On a clear acrylic dry cabinet, the door latch hooks under a steel-screwed catch that needs a footing beside the door, outside the 6 mm side wall. Taking the wall's outer face, the shell's front and its underside as datums, the catch's 10 mm wide feet stand on the front plane from 2 to 12 mm out, and its two M4 screws enter bonded steel inserts, 6 mm in diameter and 12 mm long, 7 mm out at heights of 132 and 170 mm; the latch pulls them forwards with an estimated 95 N in all. The shell is 334 mm high with a front frame 6 mm thick, the door's rim closes to 1.5 mm ahead of the front plane, a control plate on the wall begins 26 mm behind it, and 300 cabinets a year are washed with water and mild detergent.

A 6 mm wall can't hold a 6 mm insert in its edge, so the catch gets a bar of its own. It is acrylic like the shell, which lets it be solvent-cemented on, and it is routed from sheet and then drilled from the front.

At 12.7 mm thick it carries the catch's feet over their full width and leaves 2.6 mm of acrylic outboard of each hole. It is 25 mm deep, so it reaches 19 mm past the front frame onto the side wall and stops 1 mm short of the control plate.

The holes are 6.2 mm across and 12 mm deep, with 0.1 mm of adhesive round each insert and no thread in the acrylic. Each insert is pulled with 47.5 N: 47.5 / (3.14 x 6 x 12) = 0.21 MPa in the adhesive. In the cement, a 50 mm length of strip sees 95 / (19 x 50) = 0.1 MPa of shear.

The model, in CadQuery:

```python
"""Catch strip. x runs back and y up from the strip's middle, z out from the wall's outer face;
the shell's front is at x = -12.5 and its underside at y = -167."""

import cadquery as cq

WIDTH = 435
TOP = 337
RUNNER_T = 3
HEIGHT = TOP - RUNNER_T
MID_Z = RUNNER_T + HEIGHT / 2
OUTER_X = WIDTH / 2
CATCH_STRIP_W = 25
CATCH_STRIP_T = 12.7
SLEEVE_HOLE = 6.2
INSERT_L = 12
DOOR_W = 441
DOOR_X = -2
DOOR_Z = 154
CATCH_W = 10
CATCH_SCREW_PITCH = 38
CATCH_GAP = 1
CATCH_X = DOOR_X + DOOR_W / 2 + CATCH_GAP + CATCH_W / 2


def pair(pitch, middle=0):
    return [middle - pitch / 2, middle + pitch / 2]


holes = (
    cq.Workplane("YZ")
    .workplane(offset=-CATCH_STRIP_W / 2)
    .pushPoints([(z, CATCH_X - OUTER_X) for z in pair(CATCH_SCREW_PITCH, DOOR_Z - MID_Z)])
    .circle(SLEEVE_HOLE / 2)
    .extrude(INSERT_L)
)

result = (
    cq.Workplane("XY")
    .box(CATCH_STRIP_W, HEIGHT, CATCH_STRIP_T, centered=(True, True, False))
    .cut(holes)
)
```
